The front of our trainer's base cover needs holding down from below, with no fixing visible on top. Please design the piece that stands between cover and base plate there.

Take the plate's top face as datum. At this spot the plate is a crossbar 32 mm wide and 12 mm thick, with a 5.5 mm clearance hole in its middle that can be reached from underneath. Straight above the hole, 60.2 mm up, is the underside of the cover. The cover is 3 mm ABS and rises towards the column at 4.3°, square to the crossbar.

People will rest a foot on the cover and cleaners will tug at it. It must come off for service. Indoor use, damp wiping. 200 a year.

The cover must come off but show no screw, so the post stays with the cover and is screwed from below. ABS bonds well to an ABS cover, and round rod needs only sawing and one drilled hole; a mould would make no sense for 200 a year.

The rod is 28 mm thick. It stands on the 32 mm crossbar with 2 mm to spare on each side and gives the glue a broad face. The lower end is sawn square, the upper one at the cover's 4.3°, so the whole face touches. On the axis it is 60.1 mm long, which leaves a thin gap for glue.

A 3.8 mm pilot hole, 20 mm deep, takes a 4.8 mm tapping screw. A 25 mm screw passes the 12 mm plate and bites 13 mm into the post.

The part in OpenSCAD (millimetres):

```openscad
// Nose post.

$fn = 96;

WALL = 3;
COVER_Z = 94;
COVER_H = 94;
NOSE_SIDE = [[-508, -40], [-508, -2], [-448, 70, 110], [-130, COVER_H, 2500], [280, COVER_H], [280, -40]];
BASE_Z = 100;
BASE_T = 12;
BASE_TOP = BASE_Z + BASE_T;
COVER_POSTS = [[-60, 100], [60, 100], [0, -300]];
BOSS_ROD = 28;
COVER_POST_H = COVER_Z + COVER_H - WALL - BASE_TOP;

NOSE_SLOPE = atan2(NOSE_SIDE[3][1] - NOSE_SIDE[2][1], NOSE_SIDE[3][0] - NOSE_SIDE[2][0]);
NOSE_POST_H = COVER_POST_H - (NOSE_SIDE[3][0] - COVER_POSTS[2][1]) * tan(NOSE_SLOPE) - 0.05;

eps = 0.01;

// Bonded inside a cover.
module boss(length) {
    difference() {
        cylinder(d = BOSS_ROD, h = length);
        translate([0, 0, -eps])
            cylinder(d = 3.8, h = 20 + eps);
    }
}

difference() {
    boss(COVER_POST_H);
    translate([0, 0, NOSE_POST_H])
        rotate([NOSE_SLOPE, 0, 0])
            translate([-BOSS_ROD, -BOSS_ROD, 0])
                cube([2 * BOSS_ROD, 2 * BOSS_ROD, BOSS_ROD]);
}
```
